The front end of a hexagonal satellite body needs a deck that carries the antenna. Sizes count from the body's axis.
- It fits inside six walls whose inner faces are 446 mm out. M4 screws come through each wall, 60 and 180 mm either side of its middle.
- Antenna feet stand at the six corners, just inside the body's corner posts. Each has two M6 screws at 468 mm, 28 mm apart, and brings up to 3 kN.
- A 5 kg radio unit hangs underneath on four M5 screws in a 140 mm square. Launch gives 10 g.
- One wall side also takes a bracket by four M5 screws, 48, 78, 122 and 152 mm from its middle.
- Lifting brackets: two M6 screws in each edge, 40 mm apart.
- Cables pass forward at 388 mm, near the middle of three sides. At 171 mm, 7.5° from the middle of one side, the antenna's motor reaches back through the deck. It is 32 mm in diameter and has a cable beside it.
- One a year.

Most screws enter from the side, so the edge thickness comes first. At 12 mm, an M6 lifting thread still has 3 mm of metal above and below. The rim is 38 mm wide, which leaves 20 mm behind the 18 mm deep lifting holes.

The antenna feet stand close to the corner posts, so their load has only a short way into posts and walls. The rest of the deck mainly holds the radio unit. Six spokes, 48 mm wide, run from the corners to a central hub. At 10 g the unit weighs 490 N, or 82 N a spoke. With a lever of 390 mm that is 28 MPa at most. The windows between the spokes let the cables and the motor through and save mass, and their corners have a 15 mm radius.

The outline is laser-cut from 6061-T6 plate. Faces and edges are then drilled and tapped in a jig, because the holes must meet six separate walls.

The model, in FreeCAD:

```python
"""Top deck."""

import math
import FreeCAD as App
import Part
from FreeCAD import Vector

APOTHEM = 450
WALL_T = 4
DECK_T = 12
DECK_SCREW_Y = (-180, -60, 60, 180)
DECK_RIM = 38
HOIST_Y = (-20, 20)  # lifting brackets are screwed into the edge of the top deck
COMBINER_SCREWS = (140, 140)
GIMBAL_AT = (575, -100, 1010)
GIMBAL_SCREW_Y = (-52, -22, 22, 52)
CORNER_SCREW = (468, 14)


def sin(a):
    return math.sin(math.radians(a))


def cos(a):
    return math.cos(math.radians(a))


def corners(x, y):
    return [Vector(i * x / 2, j * y / 2, 0) for i in (-1, 1) for j in (-1, 1)]


UP = Vector(0, 0, 1)
CLEAR = {3: 3.4, 4: 4.5, 5: 5.5, 6: 6.6, 6.35: 7.1, 8: 9, 10: 11, 12: 13.5, 16: 17.5}
INNER = APOTHEM - WALL_T
FACE_ANGLES, CORNER_ANGLES = range(0, 360, 60), range(30, 360, 60)


def spun(points, angles):
    """The points, repeated at each of the azimuths."""
    return [App.Rotation(UP, a).multVec(point) for a in angles for point in points]


def edge_holes(thickness, across, d, depth):
    """Holes from the six edge faces of a deck towards its middle."""
    return [Part.makeCylinder(d / 2, depth, at, Vector(-cos(a), -sin(a), 0))
            for a in FACE_ANGLES
            for at in spun([Vector(INNER, y, thickness / 2) for y in across], [a])]


def through_deck(points, d):
    return [Part.makeCylinder(d / 2, DECK_T, point, UP) for point in points]


EDGE_HOLES = edge_holes(DECK_T, DECK_SCREW_Y, 4, 11)
CORNER_SCREWS = [Vector(CORNER_SCREW[0], side * CORNER_SCREW[1], 0) for side in (-1, 1)]
GIMBAL_TOP_SCREWS = [GIMBAL_AT[1] + y for y in GIMBAL_SCREW_Y]
TOP_DECK_HOLES = [
    *EDGE_HOLES,
    *[Part.makeCylinder(5 / 2, 17, Vector(-INNER, -y, DECK_T / 2), Vector(1, 0, 0)) for y in GIMBAL_TOP_SCREWS],
    *edge_holes(DECK_T, HOIST_Y, 6, 18),
    *through_deck(spun(CORNER_SCREWS, CORNER_ANGLES), 6),
    *through_deck(corners(*COMBINER_SCREWS), CLEAR[5]),
]
spoke = 48
hub_r = 115
bore_r = 70

# hexagonal plate with flats at the face angles
outline = spun([Vector(INNER / cos(30), 0, 0)], CORNER_ANGLES)
plate = Part.Face(Part.makePolygon(outline + outline[:1])).extrude(Vector(0, 0, DECK_T))

# one window, between the hub, two spokes and the rim
along_spoke = math.sqrt(hub_r**2 - (spoke / 2)**2)
x_in = along_spoke * cos(30) + spoke / 2 * sin(30)
y_in = along_spoke * sin(30) - spoke / 2 * cos(30)
x_out = INNER - DECK_RIM
y_out = (x_out * sin(30) - spoke / 2) / cos(30)
profile = Part.Wire([
    Part.LineSegment(Vector(x_in, -y_in, 0), Vector(x_out, -y_out, 0)).toShape(),
    Part.LineSegment(Vector(x_out, -y_out, 0), Vector(x_out, y_out, 0)).toShape(),
    Part.LineSegment(Vector(x_out, y_out, 0), Vector(x_in, y_in, 0)).toShape(),
    Part.Arc(Vector(x_in, y_in, 0), Vector(hub_r, 0, 0), Vector(x_in, -y_in, 0)).toShape(),
])
window = Part.Face(profile).extrude(Vector(0, 0, DECK_T))
window = window.makeFillet(15, [e for e in window.Edges if e.BoundBox.ZLength > DECK_T / 2])
windows = [window.rotated(Vector(0, 0, 0), UP, a) for a in FACE_ANGLES]

plate = plate.cut([*windows, Part.makeCylinder(bore_r, DECK_T)])
plate = plate.cut(TOP_DECK_HOLES)

result = plate
Part.show(result)
```
